- Hangs a small water pump below a heater plate, deep enough that it never draws air.
- Datum: the plate's underside, above the pump's middle; y to the rear, in mm.
- Plate: 5 thick, aluminium. It has two 4.5 holes at x ±15, and a 12 hole at y -10 for the pump's lead, 3.2 across.
- Pump: 46 by 38, 190 g, with M4 threads at x ±15 in its top, 10 deep. Its highest suction hole lies 27 below its top.
- The lowest water level in service is about 68 below the datum.
- Room: x ±26, y -23 to 26, between sensors and the edge of the bath's opening.
- A silicone seal on the lead fits a 6 bore; vapour must not rise along it.
- Warm water, vapour and light vibration. 300 a year.

The water level sets the height. The suction holes start 27 mm below the pump's top and must lie under 68 mm, so the holder has to be at least 41 mm high. A height of 42 mm would leave only about 1 mm. That is too little: ripples and the dip that the pump's own pull makes in the surface use it up, and the pump would draw air at the lowest level. So I make it 52 mm, which puts 11 mm of water over the holes; the bath still has 19 mm to spare below the pump. I ask the heater unit's designer for M4 screws 65 mm long, 10 mm longer than a 42 mm holder takes. Plate and holder use 57 mm of that, so at most 8 mm enters the pump's 10 mm threads.

It lives in vapour and stands close to metal sensors. A solid block of white acetal neither rusts nor needs a coating, and at 300 a year I mill it from plate in two set-ups. It measures 50 by 42 mm with 5 mm corners, 2 mm larger all round than the pump and at least 1 mm clear of the sensors beside it.

Two 4.5 mm holes run right through, so the same long M4 screws clamp plate, holder and pump. The lead has its own 6 mm hole. Round it a pilot of 11.6 mm stands up 6 mm through the plate. It keeps the lead off the metal edge, holds the seal, and ends 1 mm above the plate.

The model, in CadQuery:

```python
"""Pump holder. Hangs from z = 0."""

import cadquery as cq

LEAD_IN = 0.5
HOLDER_W, HOLDER_D, HOLDER_H, HOLDER_R, HOLDER_CHAMFER = 50, 42, 52, 5, 1  # the height keeps the suction holes 11 under the lowest water
PUMP_SCREWS, PUMP_LEAD_Y, PUMP_LEAD_HOLE = 30, -10, 6
PILOT_D = 11.6
PILOT_H = 6
CLEAR = {3: 3.4, 4: 4.5, 5: 5.5}

holder = (
    cq.Workplane("XY")
    .rect(HOLDER_W, HOLDER_D)
    .extrude(-HOLDER_H)
    .edges("|Z")
    .fillet(HOLDER_R)
    .faces("<Z")
    .edges()
    .chamfer(HOLDER_CHAMFER)
    .faces(">Z")
    .workplane(origin=(0, 0, 0))
    .pushPoints([(-PUMP_SCREWS / 2, 0), (PUMP_SCREWS / 2, 0)])
    .hole(CLEAR[4])
    .faces(">Z")
    .workplane(origin=(0, PUMP_LEAD_Y, 0))
    .circle(PILOT_D / 2)
    .extrude(PILOT_H)
    .faces(">Z")
    .edges()
    .chamfer(LEAD_IN)
    .faces(">Z")
    .workplane(origin=(0, PUMP_LEAD_Y, 0))
    .hole(PUMP_LEAD_HOLE)
)

result = holder
```
